The bolt that holds a mower's drive wheel sits behind a 13 mm hole in the middle of the wheel cover. We want that hole closed against grass, and easy to open when the wheel has to come off. Datum is the cover's flat hub face, 32 mm across. It has three pilot holes for 2.2 mm screws, 7.5 mm deep, evenly spaced on a 10 mm radius. Around it the cover's dish rises to 12 mm above the face, and nothing of yours may stand beyond that, because the dish is the widest point of the mower. The bolt's head stays below the face. Expect sun, hose water and scrapes along walls. 40,000 a year.

A shallow dome on a 32 mm foot covers the whole hub face and ends 12 mm above it, level with the dish, so it adds nothing to the mower's width.

It is moulded in ASA, which keeps its colour in the sun. The dome is hollow, with a wall of about 2.5 mm at the crown and foot, because a solid one would sink as it cools.

Three posts inside, 8 mm across, stand over the cover's pilot holes. From outside, 5 mm wells run down them and leave a 2 mm floor under each screw head. An 8 mm screw then has 6 mm in the cover, inside the 7.5 mm hole. The heads lie deep in the wells, away from scrapes, and a screwdriver reaches them without taking anything else off.

Everything is formed along the axis, so a plain two-part mould is enough, parted at the foot.

CAD program (FreeCAD, mm):

```python
"""Hub cap. The cover's hub face, the brief's datum, lies at z = 22, and z points outward from the wheel."""

import FreeCAD as App
import Part
from FreeCAD import Vector
from math import radians, tan

COVER = [(16, 22), (82, 34), (96, 28)]  # radius and height of the dish's hub, crest and edge
CAP_SCREWS = (10, 3)
CAP_SEAT = 24
CLEAR = {2.2: 2.5, 2.9: 3.3, 3.5: 4, 4.2: 4.8}


def slope(angle):
    return tan(radians(angle))


def circle_of(solid, count, first=0):
    """Copies of a solid, spaced evenly about Z."""
    return [solid.rotated(Vector(0, 0, 0), Vector(0, 0, 1), first + 360 * k / count) for k in range(count)]


def turned(*points):
    """A profile of (radius, z) turned about Z."""
    profile = Part.makePolygon([Vector(r, 0, z) for r, z in points + points[:1]])
    return Part.Face(profile).revolve(Vector(0, 0, 0), Vector(0, 0, 1), 360)


def peg(d, root, tip, at=(0, 0), draft=1):
    """A drafted round post, or hole, that is d across at its tip, with its root above."""
    return Part.makeCone(d / 2, d / 2 + (root - tip) * slope(draft), root - tip, Vector(*at, tip))


def rod(d, z0, z1, at=(0, 0)):
    return Part.makeCylinder(d / 2, abs(z1 - z0), Vector(*at, min(z0, z1)))


r, z = COVER[0]
radius, count = CAP_SCREWS
at = (radius, 0)

dome = Part.BSplineCurve()
dome.interpolate([Vector(r, 0, z), Vector(r - 2.5, 0, z + 5), Vector(6, 0, z + 10), Vector(0, 0, z + 12)])
inside = Part.makePolygon([
    Vector(0, 0, z + 12),
    Vector(0, 0, z + 9.5),
    Vector(4.5, 0, z + 8),
    Vector(r - 4.5, 0, z + 3.5),
    Vector(r - 2.5, 0, z),
    Vector(r, 0, z),
])
profile = Part.Face(Part.Wire([dome.toShape()] + inside.Edges))
cap = profile.revolve(Vector(0, 0, 0), Vector(0, 0, 1), 360)
# The seam runs through the first post, so that it doesn't split the wall between the posts
cap = cap.rotated(Vector(0, 0, 0), Vector(0, 0, 1), 45)

post = peg(8, z + 12, z, at).common(turned((0, z), (r - 1, z), (r - 3.5, z + 4.5), (5, z + 9.5), (0, z + 10)))
cap = cap.fuse(circle_of(post, count, 45)).removeSplitter()

holes = []
for tool in (peg(5, z + 14, CAP_SEAT, at, 2), rod(CLEAR[2.2], z - 1, z + 3, at)):
    holes += circle_of(tool, count, 45)
cap = cap.cut(holes)

result = cap
Part.show(result)
```
